The winch frame of a small trailer is clamped to the drawbar so that the buyer can fit it with spanners. This part holds down the front foot.
- The drawbar is a 50 mm square tube, highly stressed here, and must not be drilled.
- The foot is a plate 8 mm thick and 100 mm wide across the drawbar, lying on top. It can have holes wherever they are needed.
- A 40 mm square post is welded to the middle of the foot, with a weld bead round it.
- Washers are 20 mm across and 2 mm thick; M10 lock nuts are 11.4 mm tall.
- The winch rope lifts the foot with up to 3.8 kN and drags it along the drawbar with about 1.4 kN.
- The part is exposed to mud and salt.
- Make 500 a year.

With no holes allowed in the drawbar, the clamp has to go round it, and friction has to stop the foot from sliding. I lay a 50 x 10 mm S355 flat bar, 100 mm long, across the underside of the drawbar. Two M10 x 90 bolts of class 8.8 run up through the bar and the foot, one on each side of the tube.

Tightened to 10 kN each, the two bolts press with 20 kN. The rope takes off 3.8 kN, and at a friction of 0.15 the remaining 16 kN holds 2.4 kN against the 1.4 kN needed. The thread sees about 172 MPa.

A square U of 10 mm S355 rod would be a single piece, but its bow is too weak for that pull. The tube's corners are rounded to 8 mm, so its flat underside ends 17 mm from the middle, and each bolt pulls 18 mm further out. That is 180 N·m, or about 1,800 MPa in a 10 mm rod that yields at 355 MPa: the bow would bend before the clamp was tight, and the grip worked out above couldn't be relied on. The same pull puts about 216 MPa into the flat bar, which yields at the same 355 MPa.

The bolts are 70 mm apart, in 11 mm holes. That brings the washers' inner edges to 25 mm from the middle, which leaves 5 mm for the weld beside the post.

The bolts' heads lie under the bar. Bar and tube take 60 mm of their length, so they stand 30 mm above the tube's top: plate, washer and nut take 21.4 mm, and the rest is spare thread. The bar is sawn and drilled, then zinc-plated. The bolts are bought zinc-plated, and the model below leaves them out.

The part in OpenSCAD (millimetres):

```openscad
// Beam clamp bar.

$fn = 96;

TUBE_H = 50;
// its length lies across the tube, flat against the underside
BAR_L = 100;
BAR_W = 50;
BAR_T = 10;
BOLT_SPAN = 70;
M10_HOLE = 11;

module bar() {
    y = BOLT_SPAN / 2;
    translate([0, 0, -TUBE_H - BAR_T])
        linear_extrude(BAR_T)
            difference() {
                square([BAR_W, BAR_L], center = true);
                for (p = [[0, -y], [0, y]])
                    translate(p) circle(d = M10_HOLE);
            }
}

bar();
```
